4,350,000 sheets a year, 87 to a motor, make the inner iron of a servo stator: twelve teeth that lead the magnets' field through the coils. The stack is about 30.5 mm long. All sizes are from the motor's axis.

A rotor 29.2 mm across turns inside and needs at least 0.35 mm of air all round. It gives a mean field of 0.9 T over a tooth's pitch, at up to 333 Hz. Coils come ready wound on bobbins and are pushed on from outside, one every 30 degrees. Their openings are 4.5 mm wide at the inner end and 4.3 mm at the outer, and their inner faces must stop at radius 16 mm. A heated outer ring then closes over the teeth; when cold, its notches are 4.26 mm wide with floors at radius 24.58 mm, and it must grip.

The field reverses hundreds of times a second, so the iron must be thin, low-loss sheet: M270-35A, 0.35 mm thick, punched from strip.

Since the coils come from outside, the slots can be closed at the bore. Bridges 0.4 mm wide join the twelve teeth into one star that stays true by itself. They are just wider than the sheet is thick, which a punch can still cut. They saturate at about 2 T, and the two beside a tooth shunt up to 2 x 0.4 x 2 / (4.2 x 1.7) = 22 % of its flux, the price of a star in one piece.

The bore is 30 mm, which gives 0.4 mm of air. Each tooth is 4.2 mm wide and passes through the bobbin's narrow end. It carries at most 0.9 x 7.85 / 4.2 = 1.7 T. Shoes 5.4 mm wide end at radius 16 mm and stop the bobbins. The tips reach 24.6 mm, 0.02 mm more than the ring's notches. Corners are rounded to 0.2 mm for the punch.

CAD program (CadQuery, mm):

```python
"""Tooth lamination."""

import math
import cadquery as cq

TEETH = 12
STATOR_BORE = 30
SHEET = 0.35
TOOTH_W = 4.2
TOOTH_ROOT = 16
TOOTH_TIP = 24.6
SHOE_W = 5.4
BRIDGE = 0.4  # joins the teeth at the bore, and saturates
PUNCH_R = 0.2

HALF_PITCH = math.pi / TEETH
SHOE_START = STATOR_BORE / 2

lamination = (
    cq.Workplane("XY")
    # bridge ring, flat between the teeth
    .polygon(TEETH, (STATOR_BORE + 2 * BRIDGE) / math.cos(HALF_PITCH))
    .extrude(SHEET)
    # shoes
    .polarArray((SHOE_START + TOOTH_ROOT) / 2, 0, 360, TEETH)
    .rect(TOOTH_ROOT - SHOE_START, SHOE_W)
    .extrude(SHEET)
    # teeth
    .polarArray((TOOTH_ROOT + TOOTH_TIP) / 2, 0, 360, TEETH)
    .rect(TOOTH_TIP - TOOTH_ROOT, TOOTH_W)
    .extrude(SHEET)
    .edges("|Z")
    .fillet(PUNCH_R)
)

bore = cq.Workplane("XY").circle(STATOR_BORE / 2).extrude(SHEET)

result = lamination.cut(bore)
```
